Background: links of an indexing conveyor run on 16 mm rollers along a hardened track. When a tool presses on one side of a link, the rollers on the other side try to lift. This part holds them down.

Origin: middle of one 480 mm rail section, on the track's running face; z up, y outward from the conveyor's middle plane.

- Track below: y = 23 to 48.
- Roller rings: y = 22.6 to 33.6; their ends reach 34.2. Play above them: 0.03 mm.
- Link flank at y = 22; a cover strip at y = 48; fixtures pass at z = 35.
- M6 × 45 screws at x = −160, 0 and 160, y = 40.5, go through part and track; the beam's threads begin at z = −12.55.
- Lift: two rollers 46 mm apart, 540 N each.
- Like sections follow at both ends. The top is open to hands and hall air.
- 720 a year.

Rollers pass the same line at every index, so the running face must be hard and its height exact. I take tool steel O1, milled, hardened, and nickel plated because the top is touched. The foot and the running face are ground last, back to bare steel: nickel is softer, and an uneven layer would upset the play.

The section is an upside-down L, 25 mm wide and 29.45 high. Its foot stands on the track, so the 16.03 mm from foot to running face alone sets the play. The lip is 13.4 mm thick. The inside wall at y = 35 clears the roller ends by 0.8 mm. In a sharp corner between this wall and the running face O1 may crack in the quench, so the corner has a radius of 1 mm, which still clears the roller rings by 0.4 mm.

Two lifting rollers pry about the outer edge of the foot: 1,080 × 19.7 / 7.5 = 2.8 kN, even if one screw takes it all. A tightened M6 holds about 9 kN. The screw heads sink into counterbores 8 mm deep.

The length is 479.6 mm, which leaves a gap of 0.4 because the beam shrinks more than the rails in the cold. In hardening O1 grows by about 0.1 to 0.15%, here 0.5 to 0.7 mm, which would close the gap, so the ends are ground to length afterwards. Over the last 2 mm at each end the running face falls back by 0.1, so a roller meets no step.

The part in CadQuery (millimetres):

```python
"""Guide. The rear upper outer guide.

x and y are as in the brief, but z = 0 is the drive wheel's axis, 134.55 below the track's running face.
nose 0 gives the middle section described here; -1 or 1 gives an end section, which runs on that way to the
curve where the links turn round the drive wheel or the return cam.
"""

from math import radians, sin
import cadquery as cq

PITCH = 80
POCKETS = 12
LINKS = 75  # odd, so that the polygon effects of wheel and return cam cancel
STEP = 360 / POCKETS
PITCH_R = PITCH / 2 / sin(radians(STEP / 2))
CENTRES = (LINKS - POCKETS) * PITCH / 2
ROLLER_D = 16
ROLLER_DROP = 12
STRIP_Y = 48
SEAT_Y = 35
RIM_Y = 23
HEAD_R = 160  # the rims of both ends, which lie under the link faces so that fixtures may overhang
TOP_Z = 164
TRACK_Z = PITCH_R - ROLLER_DROP - ROLLER_D / 2
GUIDE_PLAY = 0.03
GUIDE_Z = TRACK_Z + ROLLER_D + GUIDE_PLAY
GUIDE_CORNER = 1  # between wall and running face, where a sharp corner may crack in the quench
LIP_R = 153
RAIL_L, RAIL_SECTIONS = 480, 5
RAIL_GAP = 0.4  # between sections, ground to length after hardening: the beam shrinks more than they do in the cold
RAIL_END = (RAIL_L - RAIL_GAP) / 2
RAIL_START = (CENTRES - RAIL_SECTIONS * RAIL_L) / 2
RAIL_MIDS = [RAIL_START + (i + 0.5) * RAIL_L for i in range(RAIL_SECTIONS)]
RAIL_HOLES = (-2 * PITCH, 0, 2 * PITCH)
NOSE_SCREW_X = 90
RAIL_SCREW_Y = 40.5
RAIL_SCREW = 6
RAIL_HEAD_Z = 156
MOUTH_L = 40  # over this length an end guide opens to the curve's lip and falls to its rim
JOINT_LEAD_L, JOINT_LEAD = 2, 0.1  # relief of every running face where two sections meet
CLEARANCE = {4: 4.5, 5: 5.5, 6: 6.6, 8: 9}
COUNTERBORE = {5: 9.5, 6: 10.5, 8: 15}


def rail_holes(nose):
    """Where the rail screws pass through a section; an end section has one more, toward its nose."""
    return [*RAIL_HOLES, nose * (RAIL_MIDS[0] - NOSE_SCREW_X)] if nose else RAIL_HOLES


nose = 0

start = RAIL_GAP - RAIL_MIDS[0] if nose else -RAIL_END
foot = [(start, TRACK_Z), (RAIL_END, TRACK_Z)]
top = [(start + MOUTH_L, TOP_Z), (start, HEAD_R)] if nose else [(start, TOP_Z)]
joint = [(RAIL_END, GUIDE_Z + JOINT_LEAD), (RAIL_END - JOINT_LEAD_L, GUIDE_Z)]
mouth = [(start + MOUTH_L, GUIDE_Z), (start, LIP_R)] if nose else [(-x, z) for x, z in reversed(joint)]

guide = (
    cq.Workplane("XZ", origin=(0, STRIP_Y, 0))
    .polyline([*foot, (RAIL_END, TOP_Z), *top])
    .close()
    .extrude(STRIP_Y - RIM_Y)
)

# the rollers' room, which grows higher toward its ends
room = [
    cq.Workplane("YZ", origin=(x, 0, 0))
    .moveTo(0, 0)
    .lineTo(SEAT_Y, 0)
    .lineTo(SEAT_Y, z - GUIDE_CORNER)
    .tangentArcPoint((-GUIDE_CORNER, GUIDE_CORNER))
    .lineTo(0, z)
    .close()
    .val()
    for x, z in joint + mouth
]
guide = guide.cut(cq.Workplane(obj=cq.Solid.makeLoft(room, True)))

guide = (
    guide.copyWorkplane(cq.Workplane("XY", origin=(0, RAIL_SCREW_Y, TOP_Z)))
    .pushPoints([(x, 0) for x in rail_holes(-abs(nose))])
    .cboreHole(CLEARANCE[RAIL_SCREW], COUNTERBORE[RAIL_SCREW], TOP_Z - RAIL_HEAD_Z)
)
if nose > 0:
    guide = guide.mirror("YZ")

result = guide
```
